- Carries one jaw of a robot gripper along a screw and a guide rod; 20 a year.
- Datum: the screw's axis; y along it from the carriage's middle, x toward the rod, z toward the jaw.
- Screw M8 × 1.25, stainless. Rod 8 f7, hardened, at x = 16.5.
- Travel needed: 100. Bearing bosses of radius 10 round the screw stand 116 apart; beyond x = 10 or z = 10 the room is 126 long.
- The twin carriage runs beyond x = -11.5.
- The jaw's 11 mm wide bar sits at z = 18, centred on x = -4.5, with M3 screws at y = -10 and -2.
- Between z = 16 and 17.5 a cover leaves a slit 7 wide on that line. A rubber lip 1.5 thick shuts it from below, and the neck turns the lip down.
- A motor lies below z = -9, and the housing's wall stands at x = 24.5.
- Load: 210 N along y at the jaw pad, 57 above the rod.
- Greased, with some water and grit.

The jaw force tips the carriage on its rod by 210 N × 57 mm = 12 N m, so the sleeve wants length. The travel limits it: 126 - 100 leaves 26. Over that length the edges of the bore see 6 × 12,000 / (8 × 26²) = 13 MPa, which is light for bronze.

The nut cannot be as long, because it would hit the bearing bosses. It is 15, and stops 0.5 short of them at each end while the sleeve passes alongside. That gives the part its stepped shape.

Phosphor bronze runs well on both the stainless screw and the hard rod, so nut, sleeve and neck are one milled block with no bushes. Bore and thread are cut in one clamping, which keeps them parallel. The rod's bore is reamed to 8 H7, which leaves 0.013 to 0.043 of play on the rod. A plain 8 to ISO 2768-m may be 0.2 out either way: it would not go on the rod, or would leave up to 0.23 of play.

A neck 6 wide rises through the slit with 0.5 to spare each side. It is 25.8 long, so both jaw screws find metal.

CAD program (build123d, mm):

```python
"""Carriage. The sleeve on the rod and the neck are longer than the nut: at the stroke's ends they pass the bearings.

The screw's axis, the brief's datum, lies here at x = 11.5, z = 45.
"""

import math
from build123d import *

PITCH = {2.5: 0.45, 3: 0.5, 4: 0.7, 5: 0.8, 6: 1, 8: 1.25, 10: 1.5, 12: 1.5, 16: 1.5, 20: 1.5}
TAP_DRILL = {2.5: 2.05, 3: 2.5, 4: 3.3, 5: 4.2, 6: 5, 8: 6.8, 10: 8.5, 12: 10.5, 16: 14.5, 20: 18.5}
GRIPPER = (80, 160, 61)
END_BOSS = 10
LEAD_X = 11.5
LEAD_Z = 45
ROD_X = 28
CARRIAGE, SLEEVE, JAW_X, JAW_SCREWS = 26, 12, 7, (-10, -2)
NECK = 6
SILL = 1.5


def facing(origin, way, across=None):
    return Plane(origin, x_dir=across, z_dir=way).location


def section(*corners):
    """Half section of a turned piece, from corners (diameter, z) or (diameter, z, chamfer)."""
    at, points = [Vector(c[0] / 2, c[1]) for c in corners], []
    for k, corner in enumerate(corners):
        sides = (at[k - 1], at[(k + 1) % len(at)])
        points += [at[k] + (side - at[k]).normalized() * corner[2] for side in sides] if len(corner) > 2 else [at[k]]
    with BuildSketch(Plane.XZ) as half:
        Polygon(*[(p.X, p.Y) for p in points], align=None)
    return half.sketch


def outline(corners, plane=Plane.XY):
    """A flat outline from corners (x, y) or (x, y, radius)."""
    with BuildSketch(plane) as flat:
        Polygon(*[c[:2] for c in corners], align=None)
        for corner in (c for c in corners if len(c) > 2):
            fillet(flat.vertices().sort_by_distance((*corner[:2], 0))[0], corner[2])
    return flat.sketch


class Bore(BasePartObject):
    """A hole below the place where it is put, from its half section."""

    def __init__(self, *corners):
        super().__init__(Solid.revolve(section((0, corners[0][1]), *corners, *([(0, corners[-1][1])] if corners[-1][0] else [])).face(), 360, Axis.Z), mode=Mode.SUBTRACT)


def point(d, z):
    return (d, z), (0, z - d / 2 * math.tan(math.radians(20)))


def tapped(size, depth, through=False):
    Bore((size, 0), (size, -depth), *(() if through else ((TAP_DRILL[size], -depth), *point(TAP_DRILL[size], -depth - 2 * PITCH[size]))))


def drilled(d, depth, blind=False):
    Bore((d, 0), *(point(d, -depth) if blind else [(d, -depth)]))


CARRIAGE_TOP = GRIPPER[2] + SILL + 0.5
JAW_BAR = 11
ROD_D = 8
NUT_L = 15
NUT_FACE, NECK_FOOT = facing((LEAD_X, NUT_L / 2, LEAD_Z), (0, 1, 0)), LEAD_Z + END_BOSS + 0.5

inner, sleeve, outer, low = JAW_X - JAW_BAR / 2, ROD_X - SLEEVE / 2, ROD_X + SLEEVE / 2, LEAD_Z - SLEEVE / 2
with BuildPart() as piece:
    for x0, x1, length in ((inner, sleeve, NUT_L), (sleeve, outer, CARRIAGE)):
        extrude(outline([(x0, low), (x1, low), (x1, NECK_FOOT), (x0, NECK_FOOT)], Plane.XZ), length / 2, both=True)
    with BuildSketch(Plane.XY.offset(NECK_FOOT)):
        with Locations((JAW_X, 0)):
            SlotOverall(CARRIAGE - 0.2, NECK, rotation=90)
    extrude(amount=CARRIAGE_TOP - NECK_FOOT)
    with Locations(facing((ROD_X, CARRIAGE / 2, LEAD_Z), (0, 1, 0))):
        drilled(ROD_D, CARRIAGE)  # reamed 8 H7, to slide on the rod's 8 f7
    with Locations(NUT_FACE):
        tapped(8, NUT_L, through=True)
    for y in JAW_SCREWS:
        with Locations((JAW_X, y, CARRIAGE_TOP)):
            tapped(3, 9, through=abs(y) > NUT_L / 2)

result = piece.part
```
